- Takes the torque out of a cycloidal reducer and into a robot arm's hub: 235 N m rated, 300 N m peak.
- Datum: the hub's face, on the joint's axis; distances run into the reducer.
- Hub: 20 mm pilot bore 4 mm deep, six M5 screws on a 36 mm circle, three 6 × 20 mm dowels on a 38 mm circle, half their length in the hub.
- Main bearing, 50 mm bore: inner ring from 1.5 to 8.5 mm, to be stopped on its far side.
- Input shaft bearing, 28 × 8 mm, from 13 to 21 mm, seated in this part.
- Six hardened 12 mm pins on a 64 mm circle are pressed in. Two discs push on them at 29 and 42 mm, and the worst pin takes 3.1 kN at 42 mm.
- Nothing may pass 21 mm but the pins. The casing round it is bored 88 mm.
- Greased, closed.
- One a year.

The pins decide the material. They sit in a flange from 9 to 21 mm, 12 mm deep, and the worst load acts 21 mm beyond its face. That presses the hole's edge with 3,100 / (12 × 12) + 6 × 3,100 × 27 / (12 × 12²) = about 310 MPa. This is above the yield of 6061-T6, about 276 MPa, but well under that of 7075-T6.

The part is turned. The 50 mm journal and the 19.96 mm pilot are cut in one setting, and so share one axis. The input bearing's seat opens on the other face, so it is bored in a second setting, with the journal held in soft jaws that were bored in place. A 54 mm shoulder at 8.5 mm stops the main bearing. The pin holes are reamed on the mill, to 11.97 mm for a press fit.

The flange is 84 mm across, which leaves 4 mm of metal outside the pins and 2 mm to the casing.

Three dowels carry the torque to the hub: 300 / (3 × 0.019) = 5.3 kN each, or 88 MPa on a 6 × 10 mm seat. The six M5 screws only hold the joint shut.

The model, in build123d:

```python
"""Output flange; z runs into the reducer from the middle of the hub, so the hub's face, the brief's datum, is at z = 24."""

import math
from functools import cache
from build123d import *

INPUT_SEAT = 27.99
K5 = 0.008
DOWEL_TIGHT = 5.98
OUT_PCD = 64
HUB_PCD = 36
HUB_DOWEL_PCD = 38
FLANGE_FROM = 33
FLANGE_TO = 45
OUT_PIN_TIGHT = 11.97
ARM_HUB_T = 48
OUTPUT_FLANGE = [(14, 21), (19.96, 21, 0.5), (19.96, 24), (50 + K5, 24, 0.5), (50 + K5, 32.5), (54, 32.5), (54, FLANGE_FROM), (84, FLANGE_FROM, 0.5), (84, FLANGE_TO, 0.5),
                 (INPUT_SEAT, FLANGE_TO, 0.3), (INPUT_SEAT, FLANGE_TO - 8), (24, FLANGE_TO - 8), (24, FLANGE_TO - 10), (14, FLANGE_TO - 10)]
CUT = Mode.SUBTRACT


def polar(r, angle):
    return r * math.cos(math.radians(angle)), r * math.sin(math.radians(angle))


def circle_of(count, pcd, start=0):
    return [polar(pcd / 2, start + 360 * k / count) for k in range(count)]


def outline(corners):
    """A face through corners (x, y), each rounded if it has a radius as its third number."""
    if sum(a[0] * b[1] - b[0] * a[1] for a, b in zip(corners, corners[1:] + corners[:1])) < 0:
        corners = corners[::-1]
    points, turns, edges = [Vector(c[0], c[1]) for c in corners], [], []
    for k, (corner, p) in enumerate(zip(corners, points)):
        a, b = (points[k - 1] - p).normalized(), (points[(k + 1) % len(points)] - p).normalized()
        r, half = corner[2] if len(corner) > 2 else 0, math.radians(a.get_angle(b)) / 2
        turns.append((p + a * (r / math.tan(half)), p + (a + b).normalized() * (r / math.sin(half) - r), p + b * (r / math.tan(half))) if r else (p,))
    for turn, after in zip(turns, turns[1:] + turns[:1]):
        if len(turn) == 3:
            edges.append(Edge.make_three_point_arc(*turn))
        if (after[0] - turn[-1]).length > 1e-6:
            edges.append(Edge.make_line(turn[-1], after[0]))
    return Face(Wire(edges))


def disc(d, at=(0, 0)):
    return Face(Wire.make_circle(d / 2, Plane((at[0], at[1], 0))))


def discs(d, points):
    return [disc(d, p) for p in points]


def pad(faces, z0, z1, plane=Plane.XY, mode=Mode.ADD):
    """Extrudes a sketch from z0 to z1 above its plane."""
    faces = faces if isinstance(faces, list) else [faces]
    level = plane.offset(min(z0, z1))
    extrude([level * f for f in faces], amount=abs(z1 - z0), dir=plane.z_dir, mode=mode)


def pocket(faces, z0, z1, plane=Plane.XY):
    pad(faces, z0, z1, plane, CUT)


def holes(d, points, z0, z1, plane=Plane.XY):
    pocket(discs(d, points), z0, z1, plane)


def chamfered(profile):
    """A turned outline as points (radius, z)."""
    points, out = [Vector(c[0] / 2, c[1]) for c in profile], []
    for k, (corner, p) in enumerate(zip(profile, points)):
        ends = [p + (q - p).normalized() * corner[2] for q in (points[k - 1], points[(k + 1) % len(points)])] if len(corner) > 2 else [p]
        out += [(round(q.X, 4), round(q.Y, 4)) for q in ends]
    return out


def turned(profile, mode=Mode.ADD):
    revolve(Plane.XZ * outline(chamfered(profile)), Axis.Z, mode=mode)


@cache
def make_output_flange():
    with BuildPart() as part:
        turned(OUTPUT_FLANGE)
        holes(OUT_PIN_TIGHT, circle_of(6, OUT_PCD), FLANGE_FROM - 1, FLANGE_TO)
        holes(5, circle_of(6, HUB_PCD, 30), ARM_HUB_T / 2, FLANGE_TO)
        holes(DOWEL_TIGHT, circle_of(3, HUB_DOWEL_PCD), ARM_HUB_T / 2, FLANGE_TO)
    return part.part


result = make_output_flange()
```
